Children join these pieces into the endless tracks of a toy robot, 34 to a track.

- Pitch 12.3 mm under pull. The joint folds at least 36 degrees inward and is made and undone by hand.
- Wheels: ten notches for round bars of up to 4 mm, on a 19.9 mm radius. Their teeth are 3.6 mm thick and rise 1.8 mm past the hinge line. Below them is a drum of 31.5 mm diameter, 14.5 mm wide.
- The track must not walk off sideways.
- At the top wheel a post ends 19.7 mm from the axle, 12 to 20 mm to one side of the track's middle, and the track passes over it.
- Each track pulls up to 3.2 N, on smooth indoor floors.
- Yearly need: 1.36 million.

A separate hinge pin would double the piece count, so each link carries its own hinge. One end has a 3.8 mm knuckle, which seats in the wheel's notch, with a 2.0 mm stub on either side. The other end has two hooks with 2.2 mm bores and 1.7 mm mouths. The bores are set back 0.1 mm, so that pull takes up the play and the pitch comes to 12.3 mm.

The plate starts 2 mm outside the hinge line. On the wheel that is 20.9 mm from the axle, 1.2 mm clear of the post and just above the teeth. It is 1 mm thick, with 0.9 mm tread ribs.

Two guides straddle the teeth with a 4.2 mm gap, and their fins reach almost to the drum, so the link neither wanders nor rocks. The plate also has two holes, 16 mm apart.

Acetal gives hooks that spring and hinges that run dry. The volume pays for a 16-cavity mould.

The part in FreeCAD (millimetres):

```python
"""Link. Tread plate with a knuckle and two stubs at one end and two snap hooks at the other."""

import math

import FreeCAD as App
import Part
from FreeCAD import Vector

U = 8
HOLE_D = 4.9
CBORE_D = 6.2
DRAFT = 0.55  # degrees; the faces of the guides and fins lean by 0.05 mm over their height
LINK_P = 12.3
LINK_W = 37.5
LINK_GAP = 1.5
PLATE_IN, PLATE_OUT, TREAD = 2, 3, 3.9
RIB_W, RIB_YS = 0.9, (1.75, 5.9, 9.6)
HEX_R, BUTTON_D, DOME_D = 4.4, 4.2, 2.4
KNUCKLE_D, KNUCKLE_L, KNUCKLE_WALL, HINGE_PLAY = 3.8, 10.4, 1.2, 0.25
STUB_D, HOOK_BORE, HOOK_D, HOOK_W, HOOK_MOUTH, HOOK_ROOM = 2.0, 2.2, 3.8, 2.5, 1.7, 2.4
HOOK_X, HOOK_Y = KNUCKLE_L / 2 + HINGE_PLAY, LINK_P - (HOOK_BORE - STUB_D) / 2
TUBE_D, TUBE_H = 6.6, 1.8
GUIDE_X, GUIDE_T, GUIDE_L, GUIDE_H, GUIDE_LEAD, FIN_T = 2.1, 1.3, 3.4, 5, 0.4, 1.1

middle = RIB_YS[1]


def prism(points, direction):
    return Part.Face(Part.makePolygon(points + points[:1])).extrude(direction)


def lug(x, y, d, side, top, length):
    """Round bar along x, squared off up to the plate on one side (1 or -1 along y)."""
    r = d / 2
    start, end = Vector(x, y, r), Vector(x, y + side * r, 0)
    arc = Part.Arc(start, Vector(x, y - side * r, 0), end).toShape()
    web = Part.makePolygon([end, Vector(x, y + side * r, top), Vector(x, y, top), start])
    return Part.Face(Part.Wire([arc] + web.Edges)).extrude(Vector(length, 0, 0))


def guide_outline(inset, z):
    """Guide with its fin, seen from above."""
    x0, x1 = GUIDE_X + inset, GUIDE_X + GUIDE_T - inset
    x2 = U - HOLE_D / 2 - 0.2 - inset
    g, f = GUIDE_L / 2 - inset, FIN_T / 2 - inset
    points = [(x0, -g), (x1, -g), (x1, -f), (x2, -f), (x2, f), (x1, f), (x1, g), (x0, g), (x0, -g)]
    return Part.makePolygon([Vector(x, middle + y, z) for x, y in points])


plate = Part.makeBox(LINK_W, LINK_P - LINK_GAP, PLATE_OUT - PLATE_IN,
                     Vector(-LINK_W / 2, LINK_GAP / 2, PLATE_IN))

tread_h = TREAD - PLATE_OUT
treads = [Part.makeBox(LINK_W - 0.8, RIB_W, tread_h, Vector(-(LINK_W - 0.8) / 2, y - RIB_W / 2, PLATE_OUT))
          for y in RIB_YS]
recesses = []
for s in (1, -1):
    treads.append(Part.makeBox(RIB_W, LINK_P - LINK_GAP / 2 - RIB_YS[2], tread_h,
                               Vector(s * (HOOK_X + RIB_W / 2) - RIB_W / 2, RIB_YS[2], PLATE_OUT)))
    corners = [Vector(s * U + (HEX_R + 0.1) * math.cos(math.radians(60 * i)),
                      middle + (HEX_R + 0.1) * math.sin(math.radians(60 * i)), PLATE_OUT) for i in range(6)]
    treads.append(prism(corners, Vector(0, 0, tread_h)))
    recesses.append(Part.makeCylinder(CBORE_D / 2, U, Vector(s * U, middle, PLATE_OUT)))
treads.append(Part.makeCylinder(BUTTON_D / 2, tread_h, Vector(0, middle, PLATE_OUT)))
recesses.append(Part.makeCylinder(DOME_D / 2 + 0.1, U, Vector(0, middle, PLATE_OUT)))
tread = treads[0].multiFuse(treads[1:]).cut(recesses)
dome = Part.makeCone(DOME_D / 2 + 0.1, DOME_D / 4, 0.6, Vector(0, middle, PLATE_OUT))
link = plate.multiFuse([tread, dome]).removeSplitter()

# Room for the neighbours' knuckle, and for their hooks to pass the plate as they snap on
room_y = KNUCKLE_D + 2 * HINGE_PLAY
room = [Part.makeBox(2 * HOOK_X, room_y, U, Vector(-HOOK_X, LINK_P - room_y / 2, -U / 2))]
room_x = HOOK_W + 2 * HINGE_PLAY
for s in (1, -1):
    room.append(Part.makeBox(room_x, 2 * HOOK_ROOM, U,
                             Vector(s * (HOOK_X + HOOK_W / 2) - room_x / 2, -HOOK_ROOM, -U / 2)))
link = link.cut(room)

# Knuckle with its stubs
stub_l = 2 * (HOOK_X + HOOK_W) - 0.2
knuckle = lug(-KNUCKLE_L / 2, 0, KNUCKLE_D, 1, PLATE_IN, KNUCKLE_L)
knuckle = knuckle.fuse(Part.makeCylinder(STUB_D / 2, stub_l, Vector(-stub_l / 2, 0, 0), Vector(1, 0, 0)))
pocket_x, pocket_y = KNUCKLE_L - 2 * KNUCKLE_WALL, KNUCKLE_D - 2 * KNUCKLE_WALL
knuckle = knuckle.cut(Part.makeBox(pocket_x, pocket_y, KNUCKLE_D,
                                   Vector(-pocket_x / 2, -pocket_y / 2, -KNUCKLE_D / 2 - KNUCKLE_WALL)))
parts = [knuckle]

# Hooks, open toward the sprockets
mouth = [(-HOOK_MOUTH / 2, 0), (-HOOK_MOUTH / 2, -1.1), (-1.35, -2.1),
         (1.35, -2.1), (HOOK_MOUTH / 2, -1.1), (HOOK_MOUTH / 2, 0)]
for x in (HOOK_X, -HOOK_X - HOOK_W):
    hook = lug(x, HOOK_Y, HOOK_D, -1, PLATE_OUT, HOOK_W)
    hook = hook.cut(Part.makeCylinder(HOOK_BORE / 2, HOOK_W, Vector(x, HOOK_Y, 0), Vector(1, 0, 0)))
    hook = hook.cut(prism([Vector(x, HOOK_Y + y, z) for y, z in mouth], Vector(HOOK_W, 0, 0)))
    parts.append(hook)

# Guides straddle the teeth; their fins reach down to the sprocket's drum and keep the link from rocking
tip_z = PLATE_IN - GUIDE_H
guide = Part.makeLoft([guide_outline(GUIDE_H * math.tan(math.radians(DRAFT)), tip_z),
                       guide_outline(0, PLATE_IN)], True, True)
tips = [e for e in guide.Edges
        if abs(e.CenterOfMass.z - tip_z) < 0.01 and e.CenterOfMass.x < GUIDE_X + 0.2]
guide = guide.makeChamfer(GUIDE_LEAD, tips)
parts += [guide, guide.mirror(Vector(0, 0, 0), Vector(1, 0, 0))]

holes = []
for x in (U, -U):
    parts.append(Part.makeCylinder(TUBE_D / 2, TUBE_H, Vector(x, middle, PLATE_IN - TUBE_H)))
    holes.append(Part.makeCylinder(HOLE_D / 2 - 0.05, U, Vector(x, middle, PLATE_IN - U / 2)))

result = link.multiFuse(parts).cut(holes).removeSplitter()
Part.show(result)
```
